- Closes a small drone's camera pod from behind, and takes the pull that tilts it.
- Datum: middle of the tilt axis; x to the aircraft's left, y back, z up.
- Front half: joins at y = 0, 24.6 mm wide and 16.6 high. Its two 3.6 mm bosses stand out to y 1.5 at x −4.5, z ±3.9, for 1.7 × 5 mm tapping screws with 3.2 mm heads.
- Axles: 5 mm, on the tilt axis, from both sides.
- Camera: its back is at y −2.6, x 4.3, z 0.5. It lies loose in a pocket and must not move back.
- Its flat lead, 5 mm wide, leaves toward the rear.
- Tilt link: 1 mm wire, hooked in from the −x side, 5 mm from the axis at 45° up and back. It pulls with up to 6 N.
- The pod turns 90°; fixed parts behind begin 10 mm from the axis.
- Outdoors; 100,000 a year.

The pod turns with fixed parts only 10 mm behind its axis, so the back is a half cylinder of 8.3 mm radius. It keeps the same gap at every angle. ABS, moulded and drawn straight back, suits the small loads.

The link pulls with up to 6 N on the edge of a 1.1 mm hole. In the 1.2 mm wall that is 6 / (1 × 1.2) = 5 MPa, so the wall itself serves as the crank. This hole is the only feature that needs a side pin in the mould; the axle holes are half-rounds at the joint.

Two sockets, 3.8 mm wide and 0.8 deep, with their floors at y 1.5, take the ends of the front half's bosses and line up the joint. The screws clamp through 1.2 mm of plastic, with their heads in wells.

A 1.8 mm post reaches forward to within 0.05 mm of the camera's back and keeps it in its pocket without a screw. The flat lead leaves by a 7 × 1.6 mm slot above the post.

CAD program (CadQuery, mm):

```python
"""Camera back shell."""

import math
import cadquery as cq

WALL = 1.2
RIB = 1.0
DRAFT = 1.0  # degrees
FINE_DRAFT = 0.6
CLEAR = 1.9
BOSS = 3.8
WELL = 3.8
CAMERA_W = 24.6
CAMERA_R = 8.3
EYE_AT = (4.3, 0.5)
IMAGER_L = 4
IMAGER_FACE = 6.6
CAMERA_SCREWS, CAMERA_SEAT = [(-4.5, 3.9), (-4.5, -3.9)], (1.5, 2.7)  # (x, z), and y of the faces against the boss and under the head
STUB_D = 5
RIBBON_SLOT = (7, 1.6)
RIBBON_Z = 2.9
CRANK_R = 5
CRANK_ANGLE = 45
LINK_D = 1
CRANK_Y, CRANK_Z = CRANK_R * math.cos(math.radians(CRANK_ANGLE)), CRANK_R * math.sin(math.radians(CRANK_ANGLE))


def lean(height, degrees):
    return abs(height) * math.tan(math.radians(degrees))


def peg(at, start, end, d):
    """A round boss or hole at (x, z), of diameter d at y = start, widening toward y = end."""
    height = end - start
    return cq.Workplane(
        obj=cq.Solid.makeCone(
            d / 2, d / 2 + lean(height, FINE_DRAFT), height, cq.Vector(at[0], start, at[1]), cq.Vector(0, 1, 0)
        )
    )


def camera_back_shape(depth=0.0):
    start = -0.01 if depth else 0
    barrel = cq.Workplane("YZ").circle(CAMERA_R - depth).extrude(CAMERA_W, both=True)
    block = (
        cq.Workplane("ZX", origin=(0, start, 0))
        .rect(20, CAMERA_W - 2 * depth)
        .extrude(10 - start, taper=DRAFT)
    )
    return barrel.intersect(block)


def stub_holes():
    return cq.Workplane("YZ").circle((STUB_D + 0.2) / 2).extrude(15, both=True).cut(cq.Workplane().box(20, 10, 10))


def crank_hole():
    return cq.Workplane("YZ", origin=(-10, 0, 0)).center(CRANK_Y, CRANK_Z).circle((LINK_D + 0.1) / 2).extrude(-30)


shell = camera_back_shape().cut(camera_back_shape(WALL))

for at in CAMERA_SCREWS:  # sockets that locate the front shell's bosses
    shell = shell.union(peg(at, 0.7, 9, WELL + 2 * RIB).intersect(camera_back_shape(WALL / 2)))
    shell = (
        shell.cut(cq.Workplane("XZ").center(*at).circle(BOSS / 2).extrude(-CAMERA_SEAT[0]))
        .cut(peg(at, CAMERA_SEAT[1], 10, WELL))
        .cut(cq.Workplane("XZ").center(*at).circle(CLEAR / 2).extrude(-5))
    )

# holds the camera in its pocket
shell = shell.union(peg((EYE_AT[0], EYE_AT[1] - 1), IMAGER_L + 0.05 - IMAGER_FACE, CAMERA_R - WALL / 2, 1.8))

shell = shell.cut(stub_holes()).cut(crank_hole())

# way for the camera's flat lead
ribbon_way = (
    cq.Workplane("XZ", origin=(0, 4, 0))
    .center(EYE_AT[0], RIBBON_Z)
    .rect(*RIBBON_SLOT)
    .extrude(-6)
    .edges("|Y")
    .fillet(0.5)
)

result = shell.cut(ribbon_way)
```
